This conductor leads 50 A from the trip coil of a breaker pole to its outgoing terminal. Datums: the terminal screw's axis, the face on which the wire is clamped, and the pole's mid-plane.

- A clamping cage, 8.6 mm wide inside, slides round the conductor and presses a wire on it with 1.8 kN. The cage needs 6.8 mm of its 9.05 mm inside height for the wire.
- Two bridge legs stand on the opposite face and take that force. They occupy 4.2 to 5.4 mm on both sides of the axis. Between them the tip of the tightened screw stops 0.2 mm from that face.
- The outer end wall is 5.6 mm from the axis.
- On the inner side the housing's partition stands 5.6 to 6.8 mm from the axis, with a slot 7.2 mm wide for the conductor. Behind it a notched rib holds a 2 mm strip that runs parallel to the screw, centred 8.5 mm inward from its axis.
- The coil's lead, 2.8 mm round, runs parallel to the screw, 18.55 mm inward from its axis and 5.7 mm off the mid-plane. It ends 8.4 mm from the wire face, on the screw's side, and is to be brazed.
- Another live strip in the lead's plane starts 24.5 mm inward; keep 1 mm away.

Yearly need: 1,500,000.

The clamp and the coil lead lie in different planes, so I bend one copper strip into a Z with a step of 8.15 mm. A stamped strip needs no joint except the braze.

The strip is 2 x 7 mm: 50 / 14 = 3.6 A/mm², so it adds little heat. Under the wire it widens to 8 mm, which passes the cage with 0.3 mm each side. This pad is 10.8 mm long, just enough to put both bridge legs fully on copper. Two millimetres also leaves the cage its 6.8 mm for the wire. Copper will bow somewhat under 1.8 kN until the load moves toward the legs; that needs a tightening test. Past 0.2 mm the copper would meet the turning screw's tip, so the test must measure the bow.

At the inner end a lobe 7 mm long rises from the strip's edge, with an open notch 2.9 mm wide, which holds the coil lead for brazing. The lead is 2.8 mm, so 0.05 mm is left on each side; a notch of 2.8 mm would give the lead no play to drop in and the braze no gap to fill. The strip ends 23 mm from the screw's axis, 1.5 mm short of the next live part. Silver plating keeps the clamped face conducting well.

The model, in build123d:

```python
"""Coil tongue.

The terminal screw's axis is the line y = 35.5, z = 0, and its head points to -x. The wire is clamped on the face
x = -17.7; the pole's mid-plane is z = 0, and inward is -y.
"""

from build123d import *

STRIP_W = 7
TONGUE_X, TONGUE_T, TONGUE_W, TONGUE_Y = -18.7, 2, 8, (30.1, 40.9)  # its tip lies beyond the reach of the 12.5 probe of IP20
TONGUE_BACK, TONGUE_FACE = TONGUE_X - TONGUE_T / 2, TONGUE_X + TONGUE_T / 2
BUS_X = -26.85
BUS_Y = 27
COIL_TONGUE = [(TONGUE_X, TONGUE_Y[1]), (TONGUE_X, BUS_Y), (BUS_X, BUS_Y), (BUS_X, 12.5)]
SADDLE_L, SADDLE_Z = 7, 6.1
COIL_Y = 6.45
COIL_R = 5.7
COIL_WIRE = 2.8
BRAZE_GAP = 0.05  # on each side of the coil's lead
COIL_PITCH = 3
COIL_TURNS = 3.5
COIL_END = COIL_Y + COIL_TURNS * COIL_PITCH
CUT = Mode.SUBTRACT


def outline(corners):
    """A face from its corners; a third number rounds one."""
    with BuildSketch() as sketch:
        Polygon(*[corner[:2] for corner in corners], align=None)
        for x, y, radius in [corner for corner in corners if len(corner) == 3]:
            fillet(sketch.vertices().sort_by_distance((x, y))[0], radius)
    return sketch.face()


def box(x0, x1, y0, y1):
    return outline([(x0, y0), (x1, y0), (x1, y1), (x0, y1)])


def straight(face, z0, z1, mode=Mode.ADD):
    extrude(Pos(0, 0, z0) * face, z1 - z0, dir=(0, 0, 1), mode=mode)


def strip_outline(path, thickness, radius):
    """A bent strip seen on edge, from its centre line and inside radius."""
    with BuildSketch() as edge:
        with BuildLine():
            FilletPolyline(*path, radius=radius + thickness / 2)
        trace(line_width=thickness)
    return edge.face()


def strip(path, thickness, width=STRIP_W, radius=None):
    extrude(strip_outline(path, thickness, radius or thickness), width / 2, both=True)


def clamping_pad(end):
    straight(box(TONGUE_BACK, TONGUE_FACE, *[end * y for y in TONGUE_Y]), -TONGUE_W / 2, TONGUE_W / 2)  # not serrated


def saddle(y, side, thickness):
    """A lobe on a strip's edge, in which a lead of the coil is brazed."""
    with BuildSketch(Plane.YZ.offset(BUS_X)) as lobe:
        add(box(y - SADDLE_L / 2, y + SADDLE_L / 2, 0, side * SADDLE_Z))
        with Locations((y, side * (COIL_R + 1))):
            SlotCenterToCenter(2, COIL_WIRE + 2 * BRAZE_GAP, rotation=90, mode=CUT)
    extrude(lobe.sketch, thickness / 2, both=True)


with BuildPart() as tongue:
    strip(COIL_TONGUE, TONGUE_T)
    clamping_pad(1)
    saddle(COIL_END, 1, TONGUE_T)

result = tongue.part
```
